- Carries a camera head's battery above its pan drive, and shields it from a warm motor. (x, y) from the pan axis, heights from the deck.
- Battery: 69 mm along x, 37.5 square with its long edges rounded by 9.3, 0.2 kg, centred at (0.5, 17.15). Foam tape, 0.5 mm thick, may hold it.
- Two M3 standoffs, 15 mm high, at (−31.3, 34.6) and (26, −0.3). Their screws lie under the battery's rounded edges and have button heads, 1.65 mm high; a cap head would touch it.
- Underneath, the drive reaches height 14.5. Its pulley reaches 15.5, from x 21 outward, between y 15.5 and 36.5.
- Pan motor: x −27 to 7, from y 36.6 outward, up to height 28. Its plate: x 7 to 13, from y 37.2 outward, with screw heads to x 14.7.
- Main board: upright, its near face at x −36.
- Warm tilt motor: x −31.5 to 8.5, its side at y −4.5, heights 16 to 59.
- 1,500 a year; the head gets carried and knocked about.

A folded sheet can be shelf and heat shield at once. Aluminium 5052 bends without cracking and conducts well; 1.5 mm is ample for 0.2 kg. It is cut by laser and folded on a brake, without a special tool.

The shelf's outline follows what lies round it. It rests at height 15, 0.5 mm above the drive. It stops at x 20.2, before the taller pulley, and at y 33.2, before the pan motor. A small ear passes that motor to reach its standoff.

On the motor's side a wall stands 38 mm high, 0.9 mm from the motor. A wing carries it on to x −31.5, the motor's far end. The wall leads heat down to the shelf and through the standoffs to the deck.

On the other side a 14 mm tab keeps the battery from sliding off sideways. The wall leaves 0.5 mm for tape, the tab 0.5 mm of air. Lengthways and upward the cradle doesn't hold the battery: foam tape on the shelf and the wall must do that, and can't be left out.

The model, in FreeCAD:

```python
"""Battery cradle. x and y are from the pan axis; z is from the shelf's underside, 15 mm above the deck."""

import math

import FreeCAD as App
import Part
from FreeCAD import Vector

PACK, PACK_AT = (69, 37.5, 9.3), (0.5, 17.15)  # length, side, corner radius, at its largest; its protection board lies in the groove between two cells
SHELF_POSTS = [(-31.3, 34.6), (26, -0.3)]
SHELF_T = 1.5
PACK_GAP = 0.5
SHELF_TAB = (15.1, 20.2, 14)
SHIELD, SHIELD_WING = (-20.5, 20.5, 38), (-31.5, 7)  # the wall between the pack and the tilt motor: x from, x to, height; its wing: x, lower edge
SHELF = [(-30, 1.5, 2), (22, 1.5), (22, -3.6, 1), (30, -3.6, 2), (30, 13, 2), (SHELF_TAB[1], 13, 1), (SHELF_TAB[1], 33.2), (-27.8, 33.2, 1), (-27.8, 38, 2), (-34.8, 38, 2), (-34.8, 29, 2), (-30, 24, 2)]
CLEAR = {2: 2.4, 2.5: 2.9, 3: 3.4, 4: 4.5}
XY = (Vector(1, 0, 0), Vector(0, 1, 0))  # the directions of u and v
YZ = (Vector(0, 1, 0), Vector(0, 0, 1))
XZ = (Vector(1, 0, 0), Vector(0, 0, 1))


def outline(corners, plane, offset):
    """A face through corners (u, v) or (u, v, corner radius)."""
    u, v = plane
    origin = u.cross(v) * offset
    points = [origin + u * c[0] + v * c[1] for c in corners]
    bends = []  # each corner's points: one if sharp, else the arc's start, middle and end
    for i, c in enumerate(corners):
        p = points[i]
        if len(c) < 3:
            bends.append([p])
            continue
        a = (points[i - 1] - p).normalize()
        b = (points[(i + 1) % len(points)] - p).normalize()
        half = a.getAngle(b) / 2
        reach = c[2] / math.tan(half)
        middle = p + (a + b).normalize() * (c[2] / math.sin(half) - c[2])
        bends.append([p + a * reach, middle, p + b * reach])
    edges = []
    for i, bend in enumerate(bends):
        start = bends[i - 1][-1]
        if (bend[0] - start).Length > 1e-6:  # two arcs or an arc and a corner may meet
            edges.append(Part.LineSegment(start, bend[0]).toShape())
        if len(bend) == 3:
            edges.append(Part.Arc(*bend).toShape())
    return Part.Face(Part.Wire(edges))


def prism(corners, plane, start, end):
    """The outline, drawn on plane, from start to end along the plane's normal."""
    normal = plane[0].cross(plane[1])
    return outline(corners, plane, start).extrude(normal * (end - start))


SHELF_SIDES = (PACK_AT[1] - PACK[1] / 2 - PACK_GAP, PACK_AT[1] + PACK[1] / 2 + PACK_GAP)
SHIELD_FACE = [(SHIELD[0], 2 * SHELF_T), (SHIELD[1], 2 * SHELF_T), (*SHIELD[1:], 3), (SHIELD_WING[0], SHIELD[2], 3), (*SHIELD_WING, 2), (SHIELD[0], SHIELD_WING[1], 1)]

(near, far), t = SHELF_SIDES, SHELF_T
# a shelf with a tab on one side of the pack, and on the other a wall that leads the tilt motor's heat down to the deck
shelf = prism(SHELF, XY, 0, t)
tab = prism([(PACK_AT[1], 0), (far + t, 0, 2 * t), (far + t, SHELF_TAB[2]), (far, SHELF_TAB[2]), (far, t, t), (PACK_AT[1], t)], YZ, *SHELF_TAB[:2])
foot = prism([(near - t, 2 * t), (near - t, 0, 2 * t), (PACK_AT[1], 0), (PACK_AT[1], t), (near, t, t), (near, 2 * t)], YZ, *SHIELD[:2])
shield = prism(SHIELD_FACE, XZ, -near, t - near)
cradle = shelf.multiFuse([tab, foot, shield]).removeSplitter()
for x, y in SHELF_POSTS:
    cradle = cradle.cut(Part.makeCylinder(CLEAR[3] / 2, t, Vector(x, y, 0)))

result = cradle
Part.show(result)
```
